Forty thousand of these a year sit on both ends of a servo motor's stator core, to insulate it and to guide and hold twelve coils that a needle winds, one on each tooth, with wire 1.28 mm thick over its enamel. About the core's axis, from its end face outward, the teeth are 7.5 mm wide from the first at 0 degrees, the slots run from 30.8 to 45.3 mm in radius with 3 mm mouths for the needle, 0.5 mm slot liners stand 2.5 mm out along the teeth, and three 2.5 mm holes lie on a 94 mm circle at 0, 120 and 240 degrees; each coil fills radii from 31.8 to 44.6 mm, two wires high inside and up to four outside. The part must pass a 98 mm housing bore, clear a 57 mm rotor and end within 16 mm of the core, at up to 120 °C.

Twelve bobbins would be twelve parts to place, so one moulded ring covers the whole end. PBT with 30 % glass stays stiff at winding temperature, and the V0 grade doesn't feed a fire.

A 1.5 mm base repeats the core's slots. Over each tooth a saddle rises 5 mm, rounded by 2.5 mm so that the wire bends without nicking its enamel. It is as wide as the tooth, so the liner runs on along its flank, and hollow, so that it doesn't sink.

Two walls keep the turns in place. Outside, four wires on the saddle reach 5 + 4 x 1.28 = 10.1 mm, under a 12 mm fence. Inside, two wires reach 7.6 mm, under cheeks of 9.5 mm. The cheeks open from 3 to 5 mm over each slot's mouth, to let the needle in.

Three tapered pegs, 3 mm long, set the angle. The rim is 97 mm, and both tall walls are drafted so the part leaves the mould straight.

CAD program (build123d, mm):

```python
"""End insulator."""

import math
from build123d import *

STATOR_BORE = 58
TEETH, TOOTH_W, SLOT_TOP, SLOT_FLOOR, SLOT_MOUTH, SLOT_CORNER = 12, 7.5, 30.8, 45.3, 3, 0.8
HALF_PITCH = 180 / TEETH
PEGS, PEG_CIRCLE, PEG_HOLE, PEG_L = 3, 94, 2.5, 3
INSULATOR_D, INSULATOR_T, SADDLE_H, SADDLE_R = 97, 1.5, 5, 2.5
FENCE_INSIDE, FENCE_H, CHEEK_INSIDE, CHEEK_H = 46.1, 12, 29.3, 9.5  # radii and heights of the coil's two walls


def tan(degrees):
    return math.tan(math.radians(degrees))


def polygon(*corners):
    """A face through corners (x, y), or (x, y, radius) where the corner is rounded."""
    with BuildSketch() as sketch:
        with BuildLine():
            Polyline(*[corner[:2] for corner in corners], close=True)
        make_face()
        for corner in corners:
            if len(corner) > 2:
                fillet(sketch.vertices().sort_by_distance((*corner[:2], 0))[0], corner[2])
    face = sketch.face()
    return face if face.normal_at().Z > 0 else -face


def half_section(*corners):
    """The half section of a round piece: corners (r, z), or (r, z, radius)."""
    return Plane.XZ * polygon(*corners)


def slot_half_width(radius, inset=0.0):
    """Between teeth with parallel flanks."""
    return radius * tan(HALF_PITCH) - (TOOTH_W / 2 + inset) / math.cos(math.radians(HALF_PITCH))


def slot_corners():
    """A slot along +X, with its mouth open to the bore."""
    half = [(STATOR_BORE / 2 - 1, SLOT_MOUTH / 2), (SLOT_TOP, SLOT_MOUTH / 2), (SLOT_TOP, slot_half_width(SLOT_TOP), SLOT_CORNER), (SLOT_FLOOR, slot_half_width(SLOT_FLOOR), SLOT_CORNER)]
    return [(x, -y, *rest) for x, y, *rest in half] + half[::-1]


half, lean = TOOTH_W / 2, 0.15
with BuildPart() as insulator:
    revolve(half_section((CHEEK_INSIDE, 0), (SLOT_TOP - 0.1, 0), (SLOT_TOP - 0.1 - lean, CHEEK_H), (CHEEK_INSIDE + lean, CHEEK_H)), Axis.Z)
    mouth = polygon((-SLOT_MOUTH / 2, 0), (SLOT_MOUTH / 2, 0), (SLOT_MOUTH / 2 + 1, CHEEK_H), (-SLOT_MOUTH / 2 - 1, CHEEK_H))
    for k in range(TEETH):
        extrude(Rot(0, 0, (2 * k + 1) * HALF_PITCH) * (Plane.YZ.offset(CHEEK_INSIDE - 1) * mouth), 4, mode=Mode.SUBTRACT)
    with BuildSketch():
        Circle(INSULATOR_D / 2)
        Circle(SLOT_TOP - 0.5, mode=Mode.SUBTRACT)
        with PolarLocations(0, TEETH, HALF_PITCH):
            add(polygon(*slot_corners()), mode=Mode.SUBTRACT)
    extrude(amount=INSULATOR_T)
    revolve(half_section((FENCE_INSIDE, 0), (FENCE_INSIDE + INSULATOR_T + 2 * lean, 0), (FENCE_INSIDE + INSULATOR_T + lean / 2, FENCE_H), (FENCE_INSIDE + 1.5 * lean, FENCE_H)), Axis.Z)
    saddle = polygon((-half, 0), (half, 0), (half, SADDLE_H, SADDLE_R), (-half, SADDLE_H, SADDLE_R))
    hollow = polygon((INSULATOR_T - half, 0), (half - INSULATOR_T, 0), (half - INSULATOR_T - 0.1, SADDLE_H - INSULATOR_T, 1), (INSULATOR_T + 0.1 - half, SADDLE_H - INSULATOR_T, 1))
    for k in range(TEETH):
        turn = Rot(0, 0, 2 * k * HALF_PITCH)
        extrude(turn * (Plane.YZ.offset(SLOT_TOP - 1) * saddle), FENCE_INSIDE + 1.6 - SLOT_TOP)
        extrude(turn * (Plane.YZ.offset(SLOT_TOP + 0.5) * hollow), SLOT_FLOOR - SLOT_TOP - 0.5, mode=Mode.SUBTRACT)
    with PolarLocations(PEG_CIRCLE / 2, PEGS):
        Cone(PEG_HOLE / 2 - 0.2, PEG_HOLE / 2 - 0.1, PEG_L, align=(Align.CENTER, Align.CENTER, Align.MAX))

result = insulator.part
```
